Insulation between the mains side of a power supply's circuit board and its earthed metal case. Positions in mm: x from the case's left side, y from its front, z from its underside.
- Floor: top at z 0.8. Screw collars on the side walls reach in to x 2.7 and 77.3.
- Board: x 3.5 to 76.5, from y 36 backward, underside at z 5. Live screw heads hang down to z 2.6.
- Live parts stand up to z 37.1; the cover above is insulated from z 38.6.
- The mains side ends at y 153.
- Four standoffs, 5.4 diameter, rise at x 8 and 72, y 41 and 189. A metal key enters from the back as far as y 183.5.
- Self-adhesive pads and cable clips will be stuck to it.
- Flame class V-0, air up to 60 °C, 200,000 a year.

Live screw heads come within 1.8 mm of the floor, too little for air alone, so a solid film has to lie between. Polycarbonate film of flame class V0, 0.3 mm thick, takes only a sixth of that gap. A steel-rule die cuts it flat, and the sides are folded up hot.

The tray is 74 mm wide outside. That clears the screw collars by 0.3 mm and leaves the board 0.2 mm on each side. Its walls rise to z 37.5, past the tallest live part and short of the cover's insulation.

It starts 0.5 mm in front of the board and runs to y 182, which is 29 mm past the mains side and just short of the key. Two holes of 5.6 mm drop over the front standoffs and locate it; it ends before the rear pair.

CAD program (OpenSCAD, mm):

```openscad
// Liner. Film between the board and the base.

$fn = 96;

T = 0.8;
PCB_FRONT = 36;
MOUNTS = [for (y = [41, 189], x = [8, 72]) [x, y]];
STANDOFF_D = 5.4;
FILM = 0.3;
LINER_X = [3, 77];
LINER_Y = [PCB_FRONT - 0.5, 182];
LINER_H = 37.5;

width = LINER_X[1] - LINER_X[0];
length = LINER_Y[1] - LINER_Y[0];
height = LINER_H - T;
middle = [(LINER_X[0] + LINER_X[1]) / 2, (LINER_Y[0] + LINER_Y[1]) / 2];
eps = 0.01;

// Rectangle standing on the x axis, with its two bottom corners rounded
module round_bottom(w, h, r) {
    hull() {
        for (side = [-1, 1])
            translate([side * (w / 2 - r), r])
                circle(r);
        translate([-w / 2, r])
            square([w, h - r]);
    }
}

module inside() {
    translate([0, FILM])
        round_bottom(width - 2 * FILM, height - FILM + eps, FILM);
}

module standoffs() {
    for (i = [0, 1])
        translate(MOUNTS[i])
            cylinder(h = 2, d = STANDOFF_D + 0.2);
}

module liner() {
    difference() {
        translate([middle[0], middle[1], T])
            rotate([90, 0, 0])
                linear_extrude(height = length, center = true)
                    difference() {
                        round_bottom(width, height, 2 * FILM);
                        inside();
                    }
        standoffs();
    }
}

liner();
```
